- Fixed pivot for the rear eye of a small air cylinder on a gripper's side plate.
- Datum: the plate's outer face. The plate is 12 mm of aluminium, with both sides accessible.
- The cylinder's eye is 16 mm wide, with its middle 24.5 mm out from the plate, in line with its rod's eye, which lies beside the crank that it drives.
- The eye rocks on a bought shoulder screw: 10 mm diameter, 16 mm long, with an M8 end 13 mm long.
- The plate's edge is 19 mm from the pivot on two sides.
- Load: up to 483 N across the eye, either way, each time the claw opens or shuts.
- It must not work loose or shift.
- 1,200 a year; dust and damp.

The eye starts 16.5 mm out from the plate, so the part is a turned standoff of exactly that height. Its 26 mm diameter gives a broad foot on the aluminium and stays 6 mm inside the plate's edges.

A 14 mm spigot fits a reamed hole in the plate and takes the side load, so the clamping screw needn't; the shoulder screw still carries the eye's 483 N to the post. It is 11.5 mm long, 0.5 mm less than the plate. A thick washer, 21 mm across and 4 mm thick, and a screw from behind therefore pull the foot down hard. A plain M8 washer, 16 mm across, would barely span the hole.

One M8 thread runs right through. The shoulder screw enters from the front and the clamping screw from behind. Both go in with medium thread locker, as the rocking eye could otherwise work them loose.

If the spigot carried all the bending, 483 N x 24.5 mm on 241 mm³ would give 49 MPa, low for S355 steel. In aluminium the M8 threads would wear sooner under a reversing load. Zinc plating keeps rust off.

CAD program (build123d, mm):

```python
"""Pivot post."""

import math
from collections import namedtuple
from build123d import *

LEAD_IN = 0.8
RING_LEAD = 30  # degrees from the axis
PITCH = {3: 0.5, 4: 0.7, 5: 0.8, 6: 1, 8: 1.25, 10: 1.5, 12: 1.75, 14: 2, 16: 2, 20: 2.5, 24: 3}
CLEAR = {3: 3.4, 4: 4.5, 5: 5.5, 6: 6.6, 8: 9, 10: 11, 12: 13.5, 14: 15.5, 16: 17.5, 20: 22, 24: 26}
ORIGIN = [(0, 0)]
TURN = {"+Z": (0, 0, 0), "-Z": (180, 0, 0), "+Y": (-90, 0, 0), "-Y": (90, 0, 0), "+X": (0, 90, 0), "-X": (0, -90, 0)}


def on(side, level, points=ORIGIN):
    """Places on the face that looks toward side, with z out of it. Points give the other two coordinates."""
    k = "XYZ".index(side[1])
    return [Location((*p[:k], level, *p[k:]), TURN[side]) for p in points]


def outline(points, plane=Plane.XY):
    """A sketch through corners (x, y) or (x, y, radius)."""
    corners = [p[:2] for p in points]
    clockwise = sum(a[0] * b[1] - a[1] * b[0] for a, b in zip(corners, corners[1:] + corners[:1])) < 0
    with BuildSketch(plane) as sketch:
        Polygon(*(corners[::-1] if clockwise else corners), align=None)
        for x, y, radius in (p for p in points if len(p) == 3):
            fillet(sketch.vertices().sort_by_distance((x, y, 0))[0], radius)
    return sketch.sketch


def turned(profile):
    """A half section (radius, z) revolved about z."""
    with BuildPart() as part:
        revolve(outline(profile, Plane.XZ), Axis.Z)
    return part.part


Cut = namedtuple("Cut", "kind side level points d depth rough lean", defaults=[0, 0])


def places_of(cut):
    return [Rot(0, -cut.lean, 0) * place for place in on(cut.side, cut.level, cut.points)]


def cut_profile(cut):
    r, deep = cut.d / 2, cut.depth
    if cut.kind in ("face", "back"):
        return [(0, 0), (r, 0), (r, deep), (0, deep)]
    if cut.kind == "clamp":
        return [(0, -deep), (r, -deep), (r, deep), (0, deep)]
    if cut.kind == "lead":
        return [(0, 0), (r + deep * math.tan(math.radians(RING_LEAD)), 0), (r, -deep), (0, -deep)]
    if cut.kind in ("seat", "line"):
        return [(0, 0), (r + LEAD_IN, 0), (r, -LEAD_IN), (r, -deep), (0, -deep)]
    if cut.kind == "spigot":
        return [(r - LEAD_IN, 0), (cut.rough / 2, 0), (cut.rough / 2, -deep), (r, -deep), (r, -LEAD_IN)]
    if cut.kind == "sink":
        head, hole = 1.12 * cut.d + 0.05, CLEAR[cut.d] / 2
        return [(0, 0), (head, 0), (hole, hole - head), (hole, -deep), (0, -deep)]
    if cut.kind in ("blind", "dowel"):
        return [(0, 0), (r, 0), (r, -deep - 0.5), (0, -deep - 0.5 - 0.6 * r)]
    if cut.kind == "tap":
        core, floor = r - PITCH[cut.d] / 2, deep + 2 * PITCH[cut.d]
        return [(0, 0), (r, 0), (r, -deep), (core, -deep), (core, -floor), (0, -floor)]
    return [(0, 0), (r, 0), (r, -deep), (0, -deep)]


def machine(cuts):
    """Takes the features out of the part that is being built."""
    tools = [turned(cut_profile(cut)) for cut in cuts]
    add([place * tool for cut, tool in zip(cuts, tools) for place in places_of(cut)], mode=Mode.SUBTRACT)


Round = namedtuple("Round", "start outer bore holes threads ground", defaults=[(), (), (), ()])


def contour(start, steps, inside=False):
    """Corners (radius, z) along the steps, with a lead-in on every edge that stands out."""
    way, z, points = (1 if inside else -1), start, []
    for k, (d, length, *cone) in enumerate(steps):
        r0, r1 = d / 2, (cone or [d])[0] / 2
        before = way * ((steps[k - 1][2:] or steps[k - 1])[0] / 2 - r0) if k else 9
        after = way * (steps[k + 1][0] / 2 - r1) if k + 1 < len(steps) else 9
        points += [(r0 + way * LEAD_IN, z), (r0, z + LEAD_IN)] if d and before > 2 else [(r0, z)]
        z = round(z + length, 3)
        points += [(r1, z - LEAD_IN), (r1 + way * LEAD_IN, z)] if d and after > 2 else [(r1, z)]
    return list(dict.fromkeys(points))


SIDE_T = 12
CLAW_CRANK_T = 15
POST_ROOT = 14
CRANK_GAP = 1.5  # from the plate's outer face to the crank
PIVOT_POST = Round(0.5 - SIDE_T, [(POST_ROOT - 0.03, SIDE_T - 0.5), (26, CLAW_CRANK_T + CRANK_GAP)],
                   holes=[Cut("thread", "+Z", CLAW_CRANK_T + CRANK_GAP, ORIGIN, 8, SIDE_T - 0.5 + CLAW_CRANK_T + CRANK_GAP)])
piece = PIVOT_POST

outer = contour(piece.start, piece.outer)
inner = contour(piece.start, piece.bore, True) or [(0, outer[0][1]), (0, outer[-1][1])]
with BuildPart() as part:
    revolve(outline(outer + inner[::-1], Plane.XZ), Axis.Z)
    if piece.holes:
        machine(piece.holes)

result = part.part
```
